At the far end of a scanner's belt drive, a toothed idler turns on a 5 mm shoulder screw, and this part holds it at the right height above a 10 mm thick bridge. The belt's middle runs 26 mm above the bridge; the idler is 9 mm wide with a 0.5 mm shim on each side, the shoulder screw ends in 8 mm of M4 thread, and the bridge has a 4.5 mm hole on the idler's axis. Each of the belt's two strands can pull with 41 N if the drive jams. The moving head stops 14 mm short of the axis and the bridge ends 18 mm beyond it; yearly need is 250, for indoor use at 15 to 30 °C.

Height is what this part must get right. The belt's middle lies at 26 mm, and half the idler and one shim take 4.5 + 0.5 mm, so the post is 21 mm long.

It is a plain cylinder turned from 6061-T6 and anodised, with its ends faced for the bridge and the shim. A diameter of 16 mm leaves at least 6 mm to the head at the end of its travel.

Two strands pull with 2 × 41 = 82 N, which tips the post with 82 × 26 = 2,132 N mm. The 0.5 mm chamfer leaves a foot 15 mm across, so the screw below has to resist 2,132/7.5 = 284 N, an easy load for M4.

One M4 thread runs right through. The shoulder screw uses the top 8 mm, and 13 mm remain for the screw from below, so a single tapped hole keeps both on the same axis.

The model, in build123d:

```python
"""Idler post."""

from dataclasses import dataclass
from build123d import *

UP = (0, 0, 1)
DOWN = (0, 0, -1)
ABOVE, BELOW = (Align.CENTER, Align.CENTER, Align.MIN), (Align.CENTER, Align.CENTER, Align.MAX)
CUT = Mode.SUBTRACT
PITCH = {2: 0.4, 3: 0.5, 4: 0.7, 5: 0.8, 8: 1.25, 12: 1}  # metric coarse threads, and the fine thread M12 x 1


def facing(points, way=UP, lift=0):
    return [Plane(p, z_dir=way).offset(lift).location for p in points]


@dataclass
class Holes:
    """Like holes: their mouths, diameter and depth, and the way that their face looks."""

    mouths: list
    d: float
    depth: float
    up: tuple = UP
    kind: str = "drill"  # drill, ream, tap, blind ream or blind tap
    sink: float = 0  # countersink's diameter
    bore: tuple = ()  # counterbore's diameter and depth

    def places(self, lift=0):
        """Where screws seat, over a piece of the given thickness."""
        return facing(self.mouths, self.up, lift - (self.bore[1] if self.bore else 0))

    def backs(self):
        """Where screws seat that come from the far side."""
        return facing(self.mouths, -Vector(self.up), self.depth)

    def cut(self):
        with Locations(*facing(self.mouths, self.up)):
            Cylinder(self.d / 2, self.depth, align=BELOW, mode=CUT)
            if self.kind == "blind tap":
                Cylinder((self.d - PITCH[self.d]) / 2, self.depth + 2 * PITCH[self.d], align=BELOW, mode=CUT)
            if self.sink:
                Cone(self.d / 2, self.sink / 2, (self.sink - self.d) / 2, align=BELOW, mode=CUT)
            if self.bore:
                Cylinder(self.bore[0] / 2, self.bore[1], align=BELOW, mode=CUT)


GAP = 0.5
IDLER_POST_D = 16
IDLER_POST_L = 21

with BuildPart() as post:
    Cylinder(IDLER_POST_D / 2, IDLER_POST_L, align=ABOVE)
    chamfer(post.edges().filter_by(GeomType.CIRCLE), GAP)
    Holes([(0, 0, 0)], 4, IDLER_POST_L, DOWN, "tap").cut()

result = post.part
```
